- Floor of a field robot's front body: a dry bay behind, a fertiliser tank ahead. Ten a year.
- From the rear edge's middle, in mm, y forward: side walls over the bay have outer faces at x ±142. Wheel wells lie outside them up to y 547.
- Ahead of that, the body is 530 wide to y 563, then narrows evenly to 300 at y 770. The underside rises by 43 between y 665 and 770.
- The axle is at y 255.
- Hoses, and a seed meter spanning x −86 to 99 and y 307 to 504, go in from below.
- Two covers, 280 × 258, centred at y 147 and 407, close the bay. Each has six M6 screws, at x ±119 and 0 and ±105 from its centre, into rails 20 wide above the floor.
- A 40 mm drain boss is welded in at y 605.
- Liquid stands up to 540 deep.

The liquid presses with 1280 × 9.81 × 0.54 = 6.8 kPa, and the walls above are welded on, so 4 mm 5052 aluminium sheet is enough. It resists the fertiliser. The outline is laser-cut, and one bend of about 22° makes the rising nose without a seam.

Beside the wheels the sheet is 284 mm wide, flush with the walls' outer faces. Ahead of the wells it follows the body's plan.

Two openings, 208 mm wide and about 220 long, let hands, hoses and the seed meter through. A single long opening would leave the walls untied for half a metre, so a 44 mm strip stays between them, just ahead of the axle. The openings end at x ±104, 5 mm inside the rails, which leaves a ledge for their weld. Corners have a 12 mm radius.

Twelve 6.6 mm holes pass the cover screws, and a 40.4 mm hole takes the drain boss.

CAD program (FreeCAD, mm):

```python
"""Front floor.

x is to the right, y forward, z up from the ground; the middle of the floor's rear edge, from which the brief measures, lies at (0, 215, 148).
"""

import math
import FreeCAD as App
import Part
from FreeCAD import Vector

HALF = 265  # half the width of either body
BELLY = 148  # ground clearance of the tanks
AXLE_Y = 470
SKIN = 4
WALL = 8
SKIN_R = 5
SPINE = 142  # half the width of the chassis between the tyres
CLEAR = {3: 3.4, 4: 4.5, 5: 5.5, 6: 6.6, 8: 9, 10: 11, 12: 13.5}
RIGHT = Vector(1, 0, 0)
SIDES = (1, -1)
BOSS_D = 40
WELD_GAP = 0.4  # on the diameter of a hole that takes a welded fitting
BAY_REAR = 215
FRONT_REAR, NOSE, NOSE_HALF = 100, 985, 150
FRONT_PLAN = [(195, FRONT_REAR), (HALF, 220), (HALF, 778), (NOSE_HALF, NOSE)]
KEEL_LINE = [(BAY_REAR, BELLY), (880, BELLY), (NOSE, 191)]
ARCH_R = 292
FRONT_DRAIN = (0, 820)
BELLY_OPENINGS = [((-104, 104), y) for y in ((250, 470), (514, 735))]  # the strip between them ties both walls at the axle
BELLY_Y = (362, 622)
BELLY_RAIL_X = 119
BELLY_HOLES = [(x, y) for x in (-BELLY_RAIL_X, BELLY_RAIL_X) for y in (-105, 0, 105)]
BELLY_SCREWS = [(x, middle + y) for middle in BELLY_Y for x, y in BELLY_HOLES]


def level(z):
    return App.Placement(Vector(0, 0, z), App.Rotation())


def slope(a, b):
    """The plane that rises from (y, z) a to b: its first axis is x, its second runs from a toward b."""
    angle = math.degrees(math.atan2(b[1] - a[1], b[0] - a[0]))
    return App.Placement(Vector(0, *a), App.Rotation(RIGHT, angle))


def box(u, v):
    return [(u[0], v[0]), (u[1], v[0]), (u[1], v[1]), (u[0], v[1])]


def height(line, y):
    """The height of a side line at y."""
    a, b = next((a, b) for a, b in zip(line, line[1:]) if min(a[0], b[0]) <= y <= max(a[0], b[0]))
    return a[1] + (b[1] - a[1]) * (y - a[0]) / (b[0] - a[0])


def beside(line, distance):
    """The line that runs at a distance to the left of this one."""
    normals = [Vector(a[1] - b[1], b[0] - a[0], 0).normalize() for a, b in zip(line, line[1:])]
    shifts = [(m + n) * (1 / (1 + m.dot(n))) for m, n in zip(normals[:1] + normals, normals + normals[-1:])]
    return [(p[0] + distance * s.x, p[1] + distance * s.y) for p, s in zip(line, shifts)]


def prism(plane, points, depth, radius=0):
    """A polygon with rounded corners, so deep to each side of its plane."""
    corners = [Vector(x, y, -depth) for x, y in points]
    solid = Part.Face(Part.makePolygon(corners + corners[:1])).extrude(Vector(0, 0, 2 * depth))
    if radius:
        solid = solid.makeFillet(radius, [e for e in solid.Edges if e.BoundBox.ZLength > depth])
    solid.Placement = plane
    return solid


def folded(line, thickness, radius):
    """A sheet with one upward bend that lies to the left of the (y, z) line; radius is that inside its bend."""
    far = beside(line, thickness)
    corners = [Vector(-HALF, *p) for p in line + far[::-1]]
    sheet = Part.Face(Part.makePolygon(corners + corners[:1])).extrude(RIGHT * (2 * HALF))
    for p, r in ((line[1], radius + thickness), (far[1], radius)):
        bend = [e for e in sheet.Edges if e.CenterOfMass.distanceToPoint(Vector(0, *p)) < 0.01]
        sheet = sheet.makeFillet(r, bend)
    return sheet


def holes(points, d, depth):
    return [Part.makeCylinder(d / 2, 2 * depth, Vector(x, y, BELLY - depth)) for x, y in points]


def plan_half(y):
    """Half the front body's width at y."""
    return height([p[::-1] for p in FRONT_PLAN], y)


def nose_corners(a, b):
    """What trims a sheet's sloping end, from (y, z) a to the nose b, to the body's plan."""
    length, x, fold = math.dist(a, b), plan_half(a[0] + 2), 3
    corners = []
    for s in SIDES:
        corners.append(prism(level(a[1]), [(s * HALF, FRONT_PLAN[2][1]), (s * x, a[0] - fold), (s * x, a[0] + fold), (s * HALF, a[0] + fold)], WALL))
        corners.append(prism(slope(a, b), [(s * x, 0), (s * x, fold), (s * NOSE_HALF, length), (s * NOSE_HALF, length + 5), (s * 300, length + 5), (s * 300, 0)], WALL))
    return corners


floor = folded(KEEL_LINE, SKIN, SKIN_R)
cuts = nose_corners(*KEEL_LINE[1:])
for s in SIDES:
    cuts.append(prism(level(BELLY), box((s * SPINE, s * HALF), (BAY_REAR, AXLE_Y + ARCH_R)), WALL))
for opening in BELLY_OPENINGS:
    cuts.append(prism(level(BELLY), box(*opening), WALL, 12))
cuts += holes(BELLY_SCREWS, CLEAR[6], WALL)
cuts += holes([FRONT_DRAIN], BOSS_D + WELD_GAP, WALL)
for tool in cuts:
    floor = floor.cut(tool)

result = floor.removeSplitter()
Part.show(result)
```
